This lower housing of a right-angle gearmotor hangs from a 32 mm wide cover; z counts from its underside, x and y from the output axis, x towards the motor. Joint face z 19.5: M2 screws at (−12.8, ±13.8), (28.8, −13.8), (20.5, 13.8), the last two inside 3.18 mm rings 1 mm long; the cover's 23.3 mm end wall closes x −15. The motor meets x 31 at y 2, z 9, with a 6.45 × 1.7 mm hub and two M3 screws on a 17 mm circle, 30° below +y and opposite, driven from the open end; an 8 mm bush flanged at z 5.3 pushes down with up to 1,605 N, and 3 mm gear pins at (21.6, −6.12), (12.96, −4.75), (12.96, 4.75) reach 2.5, 2.5 and 3.7 mm below thrust faces at z 4.3, 6.95 and 9.4. Yearly need: 100,000.

The 1,605 N push shapes this part. I carry it from a saddle under the bush into two cross ribs, 2.3 mm thick at the root and reaching 10 mm above the underside, that end in the side walls. Each takes 802 N: 802 × (29.6 − 6) / 4 over 34.5 mm³ gives 137 MPa, against about 220 MPa yield for zinc.

Die casting suits the volume and gives 1.2 mm side walls with draft inside and out. The motor face has no draft, so that the motor sits square; a slide forms it. Bush seat, pin seats and ring seats are reamed and their thrust faces spot-faced, because gear centres and end play depend on them.

The far end stays open between two screw posts, and a 3.5 mm hole runs through both ribs, so a straight driver reaches the lower motor screw. A 1 mm ridge on the floor backs the tip of the cover's end wall. Flats inside the motor wall seat the screw heads.

The part in build123d (millimetres):

```python
"""Case."""

import math
from typing import NamedTuple
from build123d import *

box_length, box_width, box_height = 46, 32, 21.5
output_from_end = 15
corner_r = 2.2
foot_r = 0.4
cover_t = 2
wall, side_wall, floor_t = 1.5, 1.2, 1.5
draft_out, draft_in, draft_boss = 0.7, 1.4, 4
root_r, floor_r, nook_r = 0.4, 0.5, 1  # inside corners of the castings
lead_in = 0.3
end_x = -output_from_end
motor_x = end_x + box_length
rim_z = box_height - cover_t
seam = 0.15  # round the tongue
tongue_t = 1.7
sill_t, sill_h = 1.2, 1  # a ridge on the floor backs the tongue's tip
sill_x = end_x + tongue_t - (rim_z - floor_t) * math.tan(math.radians(draft_in)) + seam
rib_x, rib_t, rib_z = 7.3, 2.3, 10  # two cross ribs take the screw's push from the rear bush to the side walls
web_t, web_z = 1.3, 6  # ties the pin bosses together
dish_d, dish_depth = 13, 0.2  # in the underside
post_r, spigot_post_r = 2, 2.2
post_set_back = 10.5
post_y = box_width / 2 - corner_r
posts = [(end_x + corner_r, post_y), (end_x + corner_r, -post_y), (motor_x - corner_r, -post_y), (motor_x - post_set_back, post_y)]
cover_screw_d = 2
cover_screw_pitch = 0.4
post_thread_depth, post_drill_depth = 6.6, 7.8
open_posts, spigot_posts = posts[:2], posts[2:]  # a ring round each screw at the motor end locates the cover in its post
spigot_seat_d = 3.2
spigot_seat_depth = 1.1
collar_h = 1.5
collar_z = box_height + collar_h
motor_y, motor_drop = 2, 12.5
motor_z = box_height - motor_drop
pilot_d = 6.5
motor_screw_hole_d = 3.5
motor_screw_circle, motor_screw_angle = 17, -30
head_seat_w, head_seat_wall, head_seat_r, head_seat_below = 7.2, 1, 0.5, 3.3  # flats for the heads, with the least draft, sunk so that the upper head passes the worm wheel


class Gear(NamedTuple):
    module: float
    teeth: int
    shift: float = 0
    helix: float = 0

    @property
    def pitch_r(self):
        return self.module * self.teeth / 2 / math.cos(math.radians(self.helix))

    @property
    def tip_r(self):
        return self.pitch_r + self.module * (1 + self.shift)

    @property
    def root_r(self):
        return self.tip_r - 2.25 * self.module


worm_module, worm_pitch_d = 0.4, 5
lead_angle = math.degrees(math.atan(worm_module / worm_pitch_d))  # 4.6 degrees: it locks at rest, though vibration can make it creep
wheels = {"A": Gear(worm_module, 28, helix=lead_angle), "B": Gear(0.5, 23, -0.3), "C": Gear(0.5, 26, -0.3), "output": Gear(0.6, 32, -0.3)}
pinions = {"A": Gear(0.5, 12, 0.3), "B": Gear(0.5, 12, 0.3), "C": Gear(0.6, 14, 0.3)}
drives_next = {"A": "B", "B": "C", "C": "output"}
spacing = {n: pinions[n].pitch_r + wheels[after].pitch_r for n, after in drives_next.items()}
pad_x = math.sqrt(spacing["C"] ** 2 - (spacing["B"] / 2) ** 2)
a_y = motor_y - worm_pitch_d / 2 - wheels["A"].pitch_r
a_x = pad_x + math.sqrt(spacing["A"] ** 2 - (a_y + spacing["B"] / 2) ** 2)
centres = {"A": (a_x, a_y), "B": (pad_x, -spacing["B"] / 2), "C": (pad_x, spacing["B"] / 2), "output": (0, 0)}
face = {"A": 2.4, "B": 2.2, "C": 2.4, "output": 3}
wheel_gap, end_play = 0.25, 0.15  # the end play lies between spot-faced seats
wheel_z = {"A": motor_z - face["A"] / 2}
for stage, after in drives_next.items():
    wheel_z[after] = wheel_z[stage] + face[stage] + wheel_gap
pinion_length = {n: face[n] + wheel_gap + face[after] for n, after in drives_next.items()}
running_play = 0.03
pin_d = 3
pin_length = 16
pin_grip = 5
pin_headroom = 0.3
seat_wall, seat_skin = 0.9, 0.8
ream_stock = 0.2
ream_short = 0.5
spacer_length = 3.5
lower_seat_z = {n: wheel_z[n] - spacer_length for n in pinions}
upper_seat_z = {n: wheel_z[n] + pinion_length[n] + end_play for n in pinions}
pin_top = {n: min(upper_seat_z[n] + pin_grip, collar_z - seat_skin - ream_short) for n in pinions}
lower_seat_depth = {n: lower_seat_z[n] - (pin_top[n] - pin_length) + pin_headroom for n in pinions}
rear_bush_d = 8
saddle_w = 12
saddle_z = 5
rear_seat_d = 11.3
rear_seat_z = 5.3
rear_seat_depth = 3.1
HANGING = (Align.CENTER, Align.CENTER, Align.MAX)


def slope(degrees):
    return math.tan(math.radians(degrees))


def polar(r, degrees):
    return r * math.cos(math.radians(degrees)), r * math.sin(math.radians(degrees))


def level(shapes, z):
    """The edges or faces that lie flat at height z."""
    return shapes.filter_by(lambda s: abs(s.bounding_box().min.Z - z) < 1e-3 and abs(s.bounding_box().max.Z - z) < 1e-3)


def half_section(points):
    """A turned outline of (radius, z) points, to revolve about z."""
    with BuildSketch(Plane.XZ) as section:
        with BuildLine():
            Polyline(*points, close=True)
        make_face()
    return section.sketch


def tapped_hole(d, pitch, thread_depth, drill_depth):
    """A blind tapped hole down from z = 0, with its countersink and drill point."""
    r, core = d / 2, (d - pitch) / 2
    mouth = r + pitch / 2
    with BuildPart() as hole:
        revolve(half_section([(0, 0), (mouth, 0), (r, r - mouth), (r, -thread_depth), (core, -thread_depth), (core, -drill_depth), (0, -drill_depth - core / slope(59))]), Axis.Z)
    return hole.part


def reamed_seat(d, depth, nominal):
    """A blind reamed seat down from z = 0, with its lead-in and flat-bottomed pilot."""
    r, pilot = d / 2, (nominal - ream_stock) / 2
    with BuildPart() as seat:
        revolve(half_section([(0, 0), (r + lead_in, 0), (r, -lead_in), (r, -depth), (pilot, -depth), (pilot, -depth - ream_short), (0, -depth - ream_short)]), Axis.Z)
    return seat.part


motor_face = Plane((motor_x, motor_y, motor_z), x_dir=(0, 1, 0), z_dir=(1, 0, 0))
motor_screws = [polar(motor_screw_circle / 2, motor_screw_angle + turn) for turn in (0, 180)]
motor_screw_hole_depths = [motor_x + rib_x + rib_t, 2 * wall]  # the lower hole runs on through both ribs, for a straight driver


def room_outline():
    """The inside of the case at its rim, open at the far end between two posts."""
    start, end = end_x - wall, motor_x - wall
    with BuildSketch() as outline:
        with Locations(((start + end) / 2, 0)):
            Rectangle(end - start, box_width - 2 * side_wall)
        with Locations(*open_posts):
            Circle(post_r, mode=Mode.SUBTRACT)
            Rectangle(2 * corner_r, 2 * post_r, align=(Align.MAX, Align.CENTER), mode=Mode.SUBTRACT)
        with Locations(*spigot_posts):
            Circle(spigot_post_r, mode=Mode.SUBTRACT)
        fillet(outline.vertices().filter_by(lambda v: abs(abs(v.Y) - box_width / 2 + side_wall) < 1e-3 or abs(v.X - end) < 1e-3), nook_r)
    return outline.sketch


def case_room():
    """The hollow of the case, with the flats for the heads of the motor screws."""
    with BuildPart() as room:
        extrude(Plane.XY.offset(rim_z) * room_outline(), rim_z - floor_t, dir=(0, 0, -1))
        draft(room.faces().filter_by(Axis.Z, reverse=True), Plane.XY.offset(rim_z).reverse(), draft_in)
        fillet(level(room.edges(), floor_t).filter_by(lambda e: e.center().X > end_x - 1), floor_r)
        for u, v in motor_screws:
            with BuildSketch(Plane.XY.offset(rim_z)):
                with Locations((motor_x - head_seat_wall, motor_y + u)):
                    RectangleRounded(2 * wall, head_seat_w, head_seat_r, align=(Align.MAX, Align.CENTER))
            extrude(amount=max(floor_t, motor_z + v - head_seat_below) - rim_z, taper=draft_out)
    return room.part


def case_body(stock=0):
    """The case without its holes, with stock on its seats. The motor face is square; the other sides have draft."""
    floor = Plane.XY.offset(floor_t / 2)
    with BuildPart() as case:
        with Locations((end_x, 0, 0)):
            Box(box_length, box_width, rim_z, align=(Align.MIN, Align.CENTER, Align.MIN))
        draft(case.faces().filter_by(Axis.Z, reverse=True).sort_by(Axis.X)[:3], Plane.XY.offset(rim_z).reverse(), draft_out)
        fillet(case.edges().group_by(Axis.Z)[1], corner_r)
        fillet(level(case.edges(), 0), foot_r)
        add(case_room(), mode=Mode.SUBTRACT)

        # Cross ribs with the saddle of the rear bush between them, the sill, and the pin bosses with their web
        with BuildSketch(floor):
            with GridLocations(2 * rib_x, 0, 2, 1):
                Rectangle(rib_t, box_width - side_wall)
        extrude(amount=rib_z - floor_t / 2, taper=draft_in)
        fillet(case.edges(Select.NEW), root_r)
        with BuildSketch(floor):
            Rectangle(2 * rib_x, saddle_w)
        extrude(amount=saddle_z - floor_t / 2, taper=draft_in)
        fillet(case.edges(Select.NEW), root_r)
        with BuildSketch(Plane.XY.offset(saddle_z)):
            Circle(rear_seat_d / 2)
        extrude(amount=rear_seat_z + stock - saddle_z, taper=draft_boss)
        with BuildSketch(floor):
            with Locations((sill_x, 0)):
                Rectangle(sill_t, 2 * post_y, align=(Align.MIN, Align.CENTER))
        extrude(amount=sill_h + floor_t / 2, taper=draft_in)
        fillet(case.edges(Select.NEW).filter_by(lambda e: e.center().X > sill_x + sill_t / 2 and e.center().Z < floor_t + sill_h - 0.01), root_r)
        for n in pinions:
            height = lower_seat_z[n] + stock - floor_t / 2
            with BuildSketch(floor):
                with Locations(centres[n]):
                    Circle(pin_d / 2 + seat_wall + height * slope(draft_in))
            extrude(amount=height, taper=draft_in)
            fillet(case.edges(Select.NEW), floor_r)
        with BuildSketch(floor):
            with Locations((pad_x, 0)):
                Rectangle(web_t, spacing["B"])
        extrude(amount=web_z - floor_t / 2, taper=draft_in)
        fillet(case.edges(Select.NEW), root_r)
        with BuildSketch():
            Circle(dish_d / 2)
        extrude(amount=dish_depth, taper=30, mode=Mode.SUBTRACT)
    return case.part


with BuildPart() as case:
    add(case_body())
    with Locations(motor_face):
        CounterSinkHole(pilot_d / 2, pilot_d / 2 + lead_in, 2 * wall, 90)
        for screw, depth in zip(motor_screws, motor_screw_hole_depths):
            with Locations(screw):
                Cylinder(motor_screw_hole_d / 2, depth, align=HANGING, mode=Mode.SUBTRACT)
    with Locations(*[(x, y, rim_z) for x, y in posts]):
        add(tapped_hole(cover_screw_d, cover_screw_pitch, post_thread_depth, post_drill_depth), mode=Mode.SUBTRACT)
    with Locations(*[(x, y, rim_z) for x, y in spigot_posts]):
        add(reamed_seat(spigot_seat_d, spigot_seat_depth, spigot_seat_d), mode=Mode.SUBTRACT)
    with Locations((0, 0, rear_seat_z)):
        add(reamed_seat(rear_bush_d, rear_seat_depth, rear_bush_d), mode=Mode.SUBTRACT)
    for n in pinions:
        with Locations((*centres[n], lower_seat_z[n])):
            add(reamed_seat(pin_d + running_play, lower_seat_depth[n], pin_d), mode=Mode.SUBTRACT)

result = case.part
```
